- Joins a bowed fascia of flame-retardant ABS (V0) to the flat steel panel behind it.
- Datum: the panel's front face, and the fascia's mid height.
- The post stands square on the panel, 222 mm above or below mid height.
- There the fascia's inner face is part of a cylinder of 1,297 mm radius, whose level axis lies 1,232 mm behind the panel at mid height. No fixing may show on the front.
- From behind, a 4.2 x 13 tapping screw comes through the 2 mm panel into the post.
- Worst load: a user's push of 50 N on one post.
- Indoors, near room temperature.
- 1,200 a year.

The post only fills a gap and holds a screw, so a length of round ABS V0 rod does it: sawn square at one end, at an angle at the other, and drilled. The same plastic as the fascia glues well to it. A moulding tool would save little on so plain a piece.

At 222 mm from mid height the fascia leans by asin(222 / 1,297) = 9.9 degrees, so the top is cut to that angle. On the axis the post is 45.7 mm long, which leaves 0.2 mm for glue. The cut is flat although the fascia is curved. Over 16 mm the curve departs by only 0.03 mm, and the glue takes that up.

A 16 mm diameter gives about 200 mm² of glue face, and 50 N on it is 0.25 MPa. The 3.3 mm pilot is 14 mm deep, and the screw enters 11 mm, so it does not bottom.

The model, in build123d:

```python
"""Fascia post. The origin is the middle of its foot, on the panel's front face; z points to the fascia, x away from mid height."""

from math import asin, degrees, sqrt
from build123d import *

X, Y, Z = Vector(1, 0, 0), Vector(0, 1, 0), Vector(0, 0, 1)
CUT = Mode.SUBTRACT


def at(x, y, z, way=Z, across=None):
    """A place whose z axis points along way."""
    return Plane((x, y, z), x_dir=across or (Y if abs(way.X) == 1 else X), z_dir=way).location


ABS_WALL = 3
BOW = 68
BOW_R = 1300
POST_D, POST_RISE, POST_PILOT = 16, 222, (3.3, 14)


def rod(d, z0, z1, places=(Pos(),), mode=Mode.ADD):
    with Locations(*(place * Pos(0, 0, (z0 + z1) / 2) for place in places)):
        Cylinder(d / 2, abs(z1 - z0), mode=mode)


def holes(places, d, depth=8):
    rod(d, -depth, 0, places, CUT)


def post_top(y, glue):
    """The cut at the post's top: the inside of the bow, less a glue line, for a foot that lies y behind the panel's front face."""
    r = BOW_R - ABS_WALL
    return Pos(0, 0, y + BOW - BOW_R + sqrt(r ** 2 - POST_RISE ** 2) - glue) * Rot(0, degrees(asin(POST_RISE / r)), 0)


FASCIA_POST_TOP = post_top(0, 0.2)
top = FASCIA_POST_TOP

with BuildPart() as part:
    rod(POST_D, 0, BOW)
    split(bisect_by=Plane(top), keep=Keep.BOTTOM)
    holes([at(0, 0, 0, -Z)], *POST_PILOT)

result = part.part
```
